This part holds a pole's fixed contacts and joins them to the bushing's conductor. It is live, in SF6, and carries 2,000 A. Lengths run along the tank's axis from its middle.

- **Finger contact:** seats at 225; 116 mm pilot, six M6 on 136. A moving nozzle, 80 across, reaches through it to 285.
- **Arcing pin:** on the axis, 18 mm shank. Its collar bears at 320 and its nut at 340.
- **Insulating tube:** ends at 250, with a 172 bore, 190 outside; three radial M8 at 237.5.
- **Conductor socket:** 80 mm foot, M16. Its axis crosses the tank's at 330, leaning 15° outward; the foot sits 102 out.
- **Rear insulator:** four M10 on 150. A shield before it, bore 186, laps the last 16 mm and shuts this end at 560.

Hot arc gas enters through the fingers and must leave sideways. Everything passes a 224 mm mouth on assembly. We need 600 a year.

The gas path makes this a hollow body, and the contacts need a bridge across its inside. Sand casting in A356 forms both with one core. The ends are turned afterwards, and the slanted socket pad is milled.

- **Body:** 190 mm outside, flush with the insulating tube, with a 10 mm wall. The ring's section is π(95² - 85²) = 5,650 mm², so 2000/5650 = 0.35 A/mm².
- **Bridge:** 48 mm wide, faced to 20 mm where the pin's collar and nut bear. Gas passes on both sides of it.
- **Windows:** two side slots, 110 x 50 mm. Together they open 9,900 mm², more than the 8,500 mm² of the 104 mm front bore, so they don't throttle the exhaust. They lie behind the socket, out of the current's way to the fingers.
- **Socket pad:** a boss thickens the wall under it, for a thread 28 mm deep. It reaches about 110 mm from the axis, so it still passes the 112 mm radius of the mouth.

The part in build123d (millimetres):

```python
"""Fixed carrier."""

from math import acos, sin, tan
from build123d import *

TANK_HALF = 770
SEAT_DEEP = 20
NECK_Y, LEAN = 330, 15
SOCKET_H = 102
INSULATOR_L = 190
INSULATOR_CIRCLE = 75
CARRIER_Y, CARRIER_R, SLEEVE_R = TANK_HALF - SEAT_DEEP - INSULATOR_L, 95, 86
SLEEVE_Y0 = -290
SLEEVE_Y1 = 250
SLEEVE_LAP = 25
SLEEVE_SCREWS = 3
PISTON_Y = -115
PISTON_SPIGOT = 14
RELIEF_T = 3
RELIEF_SPRING_L = 28
RELIEF_Y = PISTON_Y - PISTON_SPIGOT
RELIEF_LEDGE_Y = RELIEF_Y - RELIEF_T - RELIEF_SPRING_L
CONTACT_R = 50
FIXED_Y = SLEEVE_Y1 - SLEEVE_LAP
FINGER_CIRCLE = 68
FINGER_PILOT = 116
PILOT_L = 3
PIN_R = 9
BRIDGE_Y = 320
BRIDGE_T = 20
END_SHIELD_SEAT = 93
END_SHIELD_LAP = 16
EXHAUST_YS, EXHAUST_W, SPOT_FACE, SOCKET_SEAT = (430, 490), 50, 34, 90
HERE = Pos()
DOWN = Rot(180, 0, 0)
RIGHT = Rot(0, 90, 0)
AXIAL = Location(Plane.ZX)
CUT = Mode.SUBTRACT


def corner_arc(before, corner, after):
    """Start, middle and end of a corner's radius; a chamfer is two points, and a sharp corner one."""
    p = Vector(*corner[:2])
    if len(corner) < 3:
        return [p]
    a, b = (Vector(*before[:2]) - p).normalized(), (Vector(*after[:2]) - p).normalized()
    half, r = acos(a.dot(b)) / 2, corner[2]
    if r < 0:
        return [p - a * r, p - b * r]
    return [p + a * (r / tan(half)), p + (a + b).normalized() * (r / sin(half) - r), p + b * (r / tan(half))]


def outline(points, plane=Plane.XY):
    """A closed sketch through corners (u, v), (u, v, radius) or (u, v, -chamfer)."""
    if sum(a[0] * b[1] - b[0] * a[1] for a, b in zip(points, [*points[1:], points[0]])) < 0:
        points = points[::-1]
    arcs = [corner_arc(points[k - 2], points[k - 1], points[k]) for k in range(len(points))]
    edges = []
    for arc, following in zip(arcs, [*arcs[1:], arcs[0]]):
        edges += [Edge.make_three_point_arc(*arc)] if len(arc) == 3 else [Edge.make_line(*arc)] if len(arc) == 2 else []
        edges += [Edge.make_line(arc[-1], following[0])] if (arc[-1] - following[0]).length > 1e-6 else []
    with BuildSketch(plane) as sketch:
        add(Face(Wire(edges)))
    return sketch.sketch


def rounded(w, h, r, plane=Plane.XY, at=(0, 0)):
    with BuildSketch(plane) as sketch, Locations(at):
        RectangleRounded(w, h, r)
    return sketch.sketch


def slot(a, b, w, plane=Plane.XY):
    with BuildSketch(plane) as sketch:
        SlotCenterPoint(((a[0] + b[0]) / 2, (a[1] + b[1]) / 2), b, w)
    return sketch.sketch


def circle(n, r, start=0, z=0, on=HERE):
    """n places evenly on a bolt circle."""
    return [on * Rot(0, 0, start + 360 * k / n) * Pos(r, 0, z) for k in range(n)]


def turn(points, on=HERE, mode=Mode.ADD):
    """Revolves a section of (r, z) corners about the z of a place."""
    revolve(on * outline(points, Plane.XZ), Axis.Z.located(on), mode=mode)


def boss(d, z0, z1, places=(HERE,), mode=Mode.ADD):
    with Locations(*[p * Pos(0, 0, (z0 + z1) / 2) for p in places]):
        Cylinder(d / 2, abs(z1 - z0), mode=mode)


def drill(d, z0, z1, places=(HERE,)):
    boss(d, z0, z1, places, CUT)


def neck(end):
    """A neck's axis in its tank: end is -1 at the front and 1 at the rear."""
    return Pos(0, end * NECK_Y, 0) * Rot(-end * LEAN, 0, 0)


def insulator_screws(z=0, on=HERE):
    return circle(4, INSULATOR_CIRCLE, 45, z, on)


def sleeve_screws(y, on=HERE):
    return [p * RIGHT for p in circle(SLEEVE_SCREWS, CARRIER_R, 30, y, on)]


def socket_pad(end):
    """The seat of a socket on its carrier; z = 0 of a carrier is the tank's middle."""
    return AXIAL.inverse() * neck(end) * Pos(0, 0, SOCKET_H)


def carrier_core(end):
    """The room in a contact carrier as it is cast, less the boss under the socket and the arcing pin's bridge."""
    wall, far = CARRIER_R - 10, end * (CARRIER_Y - 28)
    near = [(wall, SLEEVE_Y1 + 25, 10), (49, SLEEVE_Y1 - 2), (49, FIXED_Y), (0, FIXED_Y)] if end > 0 else [
        (wall, SLEEVE_Y0 - 20, 10), (44, SLEEVE_Y0 + SLEEVE_LAP - 10, 10), (44, RELIEF_LEDGE_Y - 9, 3), (18, RELIEF_LEDGE_Y - 8), (18, RELIEF_LEDGE_Y + 3), (41, RELIEF_LEDGE_Y + 4), (41, PISTON_Y), (0, PISTON_Y)]
    with BuildPart() as room:
        turn([(0, end * CARRIER_Y), (42, end * CARRIER_Y), (42, far + end, 3), (wall, far, 10), *near], Rot(0, 0, 180))
        turn([(0, -36), (44, -36, 5), (50, -12), (50, 10), (0, 10)], socket_pad(end), CUT)
        if end > 0:
            extrude(rounded(48, BRIDGE_T + 4, 5, Plane.XZ, (0, BRIDGE_Y + BRIDGE_T / 2)), CARRIER_R, both=True, mode=CUT)
    return room.part


def socket_boss(end):
    with BuildPart() as pad:
        turn([(0, -40), (54, -40), (50, -12), (40, 0), (0, 0)], socket_pad(end))
    return pad.part


def carrier(end, near):
    """What both contact carriers have: the socket's pad, the shield's seat, the insulator's screws, exhaust windows and the sleeve's screws."""
    seat = end * (CARRIER_Y - END_SHIELD_LAP)
    turn([(0, end * CARRIER_Y), (END_SHIELD_SEAT, end * CARRIER_Y, -1), (END_SHIELD_SEAT, seat), (CARRIER_R, seat), *near], Rot(0, 0, 180))
    add(socket_boss(end))
    add(carrier_core(end), mode=CUT)
    drill(SOCKET_SEAT, 0, 20, [socket_pad(end)])
    drill(16, -28, 0, [socket_pad(end)])
    drill(10, end * (CARRIER_Y - 23), end * CARRIER_Y, insulator_screws())
    extrude(slot(*[(0, end * y) for y in EXHAUST_YS], EXHAUST_W, Plane.XZ), CARRIER_R, both=True, mode=CUT)
    drill(8, -25, 0, sleeve_screws(SLEEVE_Y1 - SLEEVE_LAP / 2 if end > 0 else SLEEVE_Y0 + SLEEVE_LAP / 2))


with BuildPart() as piece:
    carrier(1, [(CARRIER_R, SLEEVE_Y1), (SLEEVE_R - 0.05, SLEEVE_Y1), (SLEEVE_R - 0.05, FIXED_Y, 3), (0, FIXED_Y)])
    drill(2 * CONTACT_R + 4, FIXED_Y, SLEEVE_Y1 + 5)
    drill(FINGER_PILOT, FIXED_Y, FIXED_Y + PILOT_L + 1)
    drill(2 * PIN_R, BRIDGE_Y, BRIDGE_Y + BRIDGE_T)
    drill(SPOT_FACE, 0, 3, [Pos(0, 0, BRIDGE_Y) * DOWN, Pos(0, 0, BRIDGE_Y + BRIDGE_T)])
    drill(6, FIXED_Y, FIXED_Y + 14, circle(6, FINGER_CIRCLE))

result = piece.part
```
